Rollers hold a saw blade upright where it cuts. On the fixed side of each guide, two 607 bearings (7 x 19 x 6 mm) hang on one axle. Two guides a machine make 4,000 axles a year.

Zero is the underside of the guide head, which is 24 mm thick with a 7 mm hole. Below it come a 5 mm spacer and the two bearings, down to 17 mm. The inner rings are about 10.8 mm across; the outer rings must turn freely. The blade's tooth tips are at 21 mm, and nothing may hang lower. On top of the head go an M6 washer and nut, together 6.8 mm high.

Twisting the blade 50° within about 120 mm takes about 3.5 N m (80,000 x 4.86 x 0.87 / 120 = 2.8, the rest from its tension). Over 12 mm of roller face that is about 300 N, at worst on the lowest edge. Coolant and fine chips run over everything.

The axle works like a long bolt: one nut on top clamps bearings, spacer and guide head together.

Round from end to end, the axle would turn with that nut. So its foot has a screwdriver slot across the underside, 1.6 mm wide and 1.2 mm deep, to hold it by while the nut is tightened. That leaves 1.3 mm of the foot above the slot.

Its foot is 9.525 mm in diameter, which is the bar's own size and needs no turning. It supports the inner ring and stays clear of the outer one. At 2.5 mm thick it ends 19.5 mm down, 1.5 mm above the tooth tips.

The seat is 6.99 mm, a close sliding fit in bearings and head, so the rollers stand where the head's hole puts them. It continues 18 mm up into the head. The bending is therefore taken by the full diameter, and the M6 thread above only pulls.

At the head's underside 300 N acts on a lever of 17 mm: 5,100 / 33.5 = about 150 N/mm². C45 carries that, where a soft steel would have less in hand.

It is turned from bar, 52.5 mm long in all, slotted and blackened. The thread ends about 2 mm above the nut.

The model, in CadQuery:

```python
"""Roller axle, upright along z. z = 0 is the middle of the guide head; the head's underside, the brief's zero, is at z = -12."""

import cadquery as cq

BEARING = {607: (7, 19, 6), 6006: (30, 55, 13), 6204: (20, 47, 14), 6205: (25, 52, 15), "NJ 207": (35, 72, 17)}
BLADE_MID = -23

ROLLER_W = (BLADE_MID - 6, BLADE_MID)
HEAD_W = (-12, 12)
ROLLER_HEAD, ROLLER_SEAT, ROLLER_AXLE_Z = 9.525, BEARING[607][0] - 0.01, (ROLLER_W[0] - 2.5, HEAD_W[1] - 3, HEAD_W[1] + 9)  # foot, and the ends of the M6 thread
ROLLER_FOOT = [(0, ROLLER_AXLE_Z[0]), (ROLLER_HEAD / 2, ROLLER_AXLE_Z[0]), (ROLLER_HEAD / 2, ROLLER_W[0]), (ROLLER_SEAT / 2, ROLLER_W[0])]
ROLLER_TIP = [(3, ROLLER_AXLE_Z[2] - 0.6), (2.4, ROLLER_AXLE_Z[2]), (0, ROLLER_AXLE_Z[2])]
ROLLER_AXLE = [*ROLLER_FOOT, (ROLLER_SEAT / 2, ROLLER_AXLE_Z[1] - 3), (3, ROLLER_AXLE_Z[1] - 2), *ROLLER_TIP]
FOOT_SLOT = (1.6, 1.2)  # width, depth: a screwdriver holds the axle here while the nut is tightened

axle = cq.Workplane("XZ").polyline(ROLLER_AXLE).close().revolve(360, (0, 0), (0, 1))
axle = axle.cut(cq.Workplane("XY", origin=(0, 0, ROLLER_AXLE_Z[0])).rect(2 * ROLLER_HEAD, FOOT_SLOT[0]).extrude(FOOT_SLOT[1], both=True))

result = axle
```
